This is the last gear of the train that rolls a robot's forearm. It sits on the hollow forearm shaft, in oil.

- Pinion: module 3, 17 teeth, 20° spur, 36 mm wide, 163.5 mm from the shaft's axis. That distance can be set by ±0.2 mm. Its teeth begin level with the shaft's shoulder.
- On the pinion's shaft, a wheel 158 mm across turns beside ours. It begins 38 mm from the shoulder, toward the nut, and is 20 mm wide.
- Shaft: seat 142.1 mm in diameter and 36 mm long, ending at a shoulder. A 20 × 8 × 32 parallel key lies in it.
- At the shoulder, a shim ring 150/180 mm lies round the shaft; the wheel has to press it against a bearing.
- At the other end an M140 × 2 ring nut, 165 mm across, clamps the wheel.

Torque is 1,460 N m without end and 3,400 N m at peak, both ways. Play matters more than noise. Our shop can't grind tooth flanks. The wheel must come off again for a bearing change. 3,000 a year.

The centre distance gives 92 teeth: 3 × (92 + 17) / 2 = 163.5 mm. At peak the tooth force is 3,400 / 0.138 = 24.6 kN. On a 34 mm face that bends the root to about 550 MPa, and to 240 at the steady torque. That wants case-hardened 16MnCr5, turned from a ring and hobbed.

The flanks stay as hardened, so I hob the teeth 0.06 mm thin to allow for growth, and the adjustable centre distance takes up the rest. The hub's face at the shoulder is ground, so that it presses the shim evenly, and in the same chucking the bore, to 142 mm. It shrinks onto the 142.1 mm seat, and the broached keyway backs that up.

The hub is 38 mm long on a 36 mm seat, so the nut bears on the wheel and not on the shaft. At the shoulder it is 180 mm across, to cover the whole shim. A hub of that width up to the nut rubs with its end face on the 158 mm wheel, which overlaps it by 90 + 79 - 163.5 = 5.5 mm with no gap between them. So I turn the hub's last 3 mm on the nut's side down to 165 mm, as wide as the nut, which clears that wheel by about 2 mm. Four M12 threads beside the hub take a puller.

The model, in CadQuery:

```python
"""Axis 4 wheel. z runs along the shaft toward the nut, from the bearing's face; the shaft's shoulder is at z = 2."""

import math
import cadquery as cq

PITCH = 1.75  # of the M12 puller threads
LAST_MODULE = 3
MAIN_TEETH = 92
FINE_BACKLASH = 0.06  # off a tooth; in a train's last mesh
WHEEL_SEAT_D = 142
WHEEL_KEY = (20, 8)
PRELOAD_SHIM = (150, 180, 2)  # DIN 988, chosen cold from the measured step between cone and shoulder, to preload the taper bearings
RING_NUT_D = 165  # the hub ends as wide as this nut, to clear the slow wheel
HUB_END = 40
SPAN = (3, 37)


def polar(r, angle):
    return (r * math.cos(math.radians(angle)), r * math.sin(math.radians(angle)))


def toothed(module, teeth):
    """Outline of a spur gear with involute flanks of 20 degrees, a tooth on +x."""
    pitch = module * teeth / 2
    base, root = pitch * math.cos(math.radians(20)), pitch - 1.25 * module

    def half(r):
        roll = math.acos(min(base / r, 1))
        return math.degrees((math.pi * module / 2 - FINE_BACKLASH) / (2 * pitch) + math.tan(math.radians(20)) - math.radians(20) - math.tan(roll) + roll)

    radii = [root, (2 * root + pitch) / 3, pitch, pitch + module / 2, pitch + module]
    sketch = cq.Workplane("XY", origin=(0, 0, SPAN[0]))
    for k in range(teeth):
        a = 360 * k / teeth
        rising = [polar(r, a - half(r)) for r in radii]
        falling = [polar(r, a + half(r)) for r in reversed(radii)]
        sketch = sketch.lineTo(*rising[0]) if k else sketch.moveTo(*rising[0])
        sketch = (
            sketch
            .threePointArc(rising[1], rising[2])
            .threePointArc(rising[3], rising[4])
            .lineTo(*falling[0])
            .threePointArc(falling[1], falling[2])
            .threePointArc(falling[3], falling[4])
        )
    return sketch.close()


# toothed rim, with the hub standing out at both ends
lower_hub = cq.Workplane("XY", origin=(0, 0, PRELOAD_SHIM[2])).circle(PRELOAD_SHIM[1] / 2).extrude(SPAN[0] - PRELOAD_SHIM[2])
upper_hub = cq.Workplane("XY", origin=(0, 0, SPAN[1])).circle(RING_NUT_D / 2).extrude(HUB_END - SPAN[1])
wheel = toothed(LAST_MODULE, MAIN_TEETH).extrude(SPAN[1] - SPAN[0]).union(lower_hub).union(upper_hub)

# bore
wheel = (
    wheel
    .faces(">Z").workplane(origin=(0, 0, 0))
    .hole(WHEEL_SEAT_D)
    .faces("<Z or >Z").edges(cq.selectors.RadiusNthSelector(0))
    .chamfer(0.5)
)

# puller: tapped holes, drilled deeper than the thread
wheel = (
    wheel
    .copyWorkplane(cq.Workplane("XY", origin=(0, 0, SPAN[1])))
    .polarArray(108, 45, 360, 4)
    .cboreHole(12 - PITCH, 12, 24, 24 + 2 * PITCH)
)

# keyway
width, height = WHEEL_KEY
keyway = cq.Workplane("XY").box(WHEEL_SEAT_D / 2 + 0.4 * height + 0.2, width, HUB_END + 1, centered=(False, True, False))

result = wheel.cut(keyway)
```
